The hollow foot of a robot arm is open underneath, and this part closes it against dust and coolant mist (IP54). It carries no load except a push from a hand while the arm is being mounted.

Taking the foot's underside as z = 0, there is a recess Ø168.5 and 3.5 mm deep. Its floor is a ledge that runs in to a Ø148 opening. Four M3 threads, 7.8 mm deep, stand in the ledge on Ø158 at 0°, 90°, 180° and 270°. Liquid gasket goes on the ledge. The foot bolts flat onto a pedestal, so nothing may stand below z = 0. It comes off when the supply cable is changed. 200 a year.

A flat disc does this job, so it is cut by laser from 5052-H32 sheet, which resists coolant without paint.

At Ø168 it drops into the recess with 0.25 mm all round and covers the full ledge for the gasket. The sheet is 3 mm thick. It then lies 0.5 mm above the pedestal, so the foot still sits on its own face. That thickness also takes the countersunk M3 heads: they sink 1.7 mm and leave 1.3 mm of metal beneath. M3 × 10 screws reach 7 mm into the threads. The holes are drilled in a jig after cutting, then countersunk for M3 or tapped M4.

A plain disc couldn't be got off again for a change of cable: the gasket bonds it to the ledge, and the 0.25 mm gap lets no lever in. So the lid has two M4 threads right through, on Ø158 at 135° and 315°, where the ledge is plain. Two M4 screws turned in there push it off the ledge, and are then taken out; in use the gasket on the ledge closes these threads from behind.

CAD program (build123d, mm):

```python
"""Base lid. z = 0 is its lower face, which lies 0.5 mm above the foot's underside."""

from dataclasses import dataclass
from functools import cache
from math import cos, radians, sin, tan
from build123d import *

CLEAR = {2: 2.4, 2.5: 2.9, 3: 3.4, 4: 4.5, 5: 5.5, 6: 6.6, 8: 9, 10: 11}  # ISO 273
COUNTERSUNK_HEAD = 2.24  # x the thread, ISO 10642
DRILL_POINT = 140
LID = 168
LID_THICK = 3
LID_CIRCLE = 158
LID_SCREW = (3, 10)
JACK_THREAD, JACK_PITCH, JACK_ANGLE = 4, 0.7, 135  # two screws turned in here push the lid off its gasket


def polar(r, angle, z=0):
    return Vector(r * cos(radians(angle)), r * sin(radians(angle)), z)


def section(*corners):
    """Half the section of a turned piece, through corners (r, z). A third number chamfers the corner, or rounds it if negative."""
    with BuildSketch(Plane.XZ) as half:
        Polygon(*[c[:2] for c in corners], align=None)
        for r, z, size in [c for c in corners if len(c) > 2]:
            corner = half.vertices().sort_by_distance((r, z, 0))[0]
            chamfer(corner, size) if size > 0 else fillet(corner, -size)
    return half.sketch


def on_circle(circle, count, z, start=0, down=False):
    """Places on a bolt circle, looking up or down."""
    return [Pos(polar(circle / 2, start + 360 * k / count, z)) * Rot(180 * down, 0, 0) for k in range(count)]


@dataclass
class Holes:
    """A pattern of like holes. Each place is a mouth, with z pointing out of the metal."""
    places: list
    d: float
    depth: float
    through: bool = False
    thread: float = 0
    thread_depth: float = 0
    pitch: float = 0
    counterbore: float = 0
    sink: float = 0
    countersink: float = 0
    reamed: bool = False


def countersunk(m, places, through, sunk=0):
    return Holes(places, CLEAR[m], through, True, countersink=COUNTERSUNK_HEAD * m + 2 * sunk)


def drill(patterns):
    """Cuts hole patterns into the part that is being built."""
    tools = []
    for h in patterns:
        r = h.d / 2
        wall = [(h.thread / 2 or r, 0)]
        if h.counterbore:
            wall = [(h.counterbore / 2, 0), (h.counterbore / 2, -h.sink), (h.thread / 2 or r, -h.sink)]
        if h.countersink:
            wall = [(h.countersink / 2, 0), (h.thread / 2 or r, (h.thread / 2 or r) - h.countersink / 2)]
        if h.thread and h.thread_depth < h.depth:
            wall += [(h.thread / 2, -h.thread_depth), (r, -h.thread_depth)]
        point = 0 if h.through else r / tan(radians(DRILL_POINT / 2))
        wall[0] = (wall[0][0] + 0.2 * bool(h.countersink), 0.2)
        tool = Solid.revolve(section((0, 0.2), *wall, (wall[-1][0], -h.depth), (0, -h.depth - point)).face(), 360, Axis.Z)
        tools += [at * tool for at in h.places]
    add(tools, clean=False, mode=Mode.SUBTRACT)


def lid_places(z):
    return on_circle(LID_CIRCLE, 4, z, down=True)


def lid_holes():
    return [countersunk(LID_SCREW[0], lid_places(0), LID_THICK),
            Holes(on_circle(LID_CIRCLE, 2, 0, JACK_ANGLE, down=True), JACK_THREAD - JACK_PITCH, LID_THICK, True, JACK_THREAD, LID_THICK, JACK_PITCH)]


@cache
def make_base_lid():
    with BuildPart() as lid:
        with BuildSketch():
            Circle(LID / 2)
        extrude(amount=LID_THICK)
        drill(lid_holes())
    return lid.part


result = make_base_lid()
```
